Behind a steel wall in a battery cabinet stand three copper bars that stay live when the breaker is open. This guard keeps a fitter's fingers off them.

Datum: x from the middle bar, y rearward from the wall, z from the floor.
- Live parts: x −80 to 90, y up to 78, z 385 to 1825.
- Fixing: eight M6 spacers, seats at y 80, x ±63, z 643, 998.6, 1354.2 and 1709.8.
- Left: a steel post at x −106, with a wall flange that reaches to x −104.
- Right: other live sockets begin at x 141. Sleeved leads cross to them along the wall, up to 10 off it.
- The wall's foot is at z 385. The live feeders of the bars come in through a notch in it, x ±56, up to z 398.
- Below, another guard ends at z 374. The rear cover is at y 88.
- Live joints should be visible. 0 to 40 °C. One per cabinet, 1,000 a year.

Clear, flame-retardant polycarbonate insulates and shows the joints. At 1,000 a year, a 2 mm sheet is routed and bent hot, with no mould. A laser would char its edges.

The back lies on the spacers at y 80 and covers z 378 to 1892. Both ends fold forward to y 3. The upper one stops 3 mm off the wall; the lower one lies 5 below the wall's foot and the feeders. The right side folds forward at x 108, clear of the sockets beyond, and stops 11 off the wall so that the leads pass under its edge; a test finger of 12 does not. The left side has no fold, because the post closes it.

Polycarbonate grows about 53 millionths per kelvin more than steel. Over the 533 mm from the middle to the outer screws, 20 K makes 0.6 mm. Holes of 9 for M6 screws leave 1.5 on each side.

The part in FreeCAD (millimetres):

```python
"""Riser guard. Its origin is on the middle bar's centre line, 80 behind the wall and 405 over the floor."""

import FreeCAD as App
import Part
from FreeCAD import Vector

FRAME_T = 2
M3, M4, M5, M6, M8, M10, M12 = 3, 4, 5, 6, 8, 10, 12
CLEAR = {M3: 3.4, M4: 4.5, M5: 5.5, M6: 6.6, M8: 9, M10: 11, M12: 13.5}  # ISO 273 medium
ROWS, ROW_PITCH, FIRST_SHELF = 8, 4 * 44.45, 488
SHELF_Z = [FIRST_SHELF + row * ROW_PITCH for row in range(ROWS)]
BREAKER_X = -119
SUPPORT_H = 65
SUPPORT_FIX = 63
SUPPORT_Z = [z + 155 for z in SHELF_Z[::2]]
RISER_Z0 = 405
RISER_GUARD_X, RISER_GUARD_Z, RISER_GUARD_GAPS = (-221, -11), (380, 1890), (3, 11)  # its ends and its side stand so far off the wall
SPACER_H = 15


def grid(us, vs):
    return [(u, v) for v in vs for u in us]


def strip(line, t, along):
    """Bent sheet, extruded along a vector. The metal lies left of the line, outside its bends; inside radii are t."""
    lefts = [along.cross(b - a).normalize() for a, b in zip(line, line[1:])]
    pairs = list(zip([lefts[0], *lefts], [*lefts, lefts[-1]]))
    back = [p + (a + b) * (t / (1 + a.dot(b))) for p, (a, b) in zip(line, pairs)]
    sheet = Part.Face(Part.makePolygon(line + back[::-1] + line[:1])).extrude(along)
    for corners, r in ((line[1:-1], t), (back[1:-1], 2 * t)):
        middles = [p + along * 0.5 for p in corners]
        edges = [e for e in sheet.Edges if any((e.CenterOfMass - m).Length < 0.01 for m in middles)]
        sheet = sheet.makeFillet(r, edges)
    return sheet


SUPPORT_SPOTS = grid((BREAKER_X - SUPPORT_FIX, BREAKER_X + SUPPORT_FIX), SUPPORT_Z)

t, (left, right), (foot, top) = FRAME_T, (x - BREAKER_X for x in RISER_GUARD_X), (z - RISER_Z0 for z in RISER_GUARD_Z)
ends, side = (gap - SUPPORT_H - SPACER_H for gap in RISER_GUARD_GAPS)

channel = strip(
    [Vector(left, y, z) for y, z in ((ends, top), (0, top), (0, foot), (ends, foot))],
    t,
    Vector(right - left - 2 * t, 0, 0),
)
angle = strip(
    [Vector(x, y, foot + 2 * t) for x, y in ((left, 0), (right, 0), (right, side))],
    t,
    Vector(0, 0, top - foot - 4 * t),
)
part = channel.fuse(angle).removeSplitter()

holes = [
    Part.makeCylinder(CLEAR[M8] / 2, 3 * t, Vector(x - BREAKER_X, -t, z - RISER_Z0), Vector(0, 1, 0))
    for x, z in SUPPORT_SPOTS
]  # wide, for the sheet's growth with heat

result = part.cut(Part.makeCompound(holes))
Part.show(result)
```
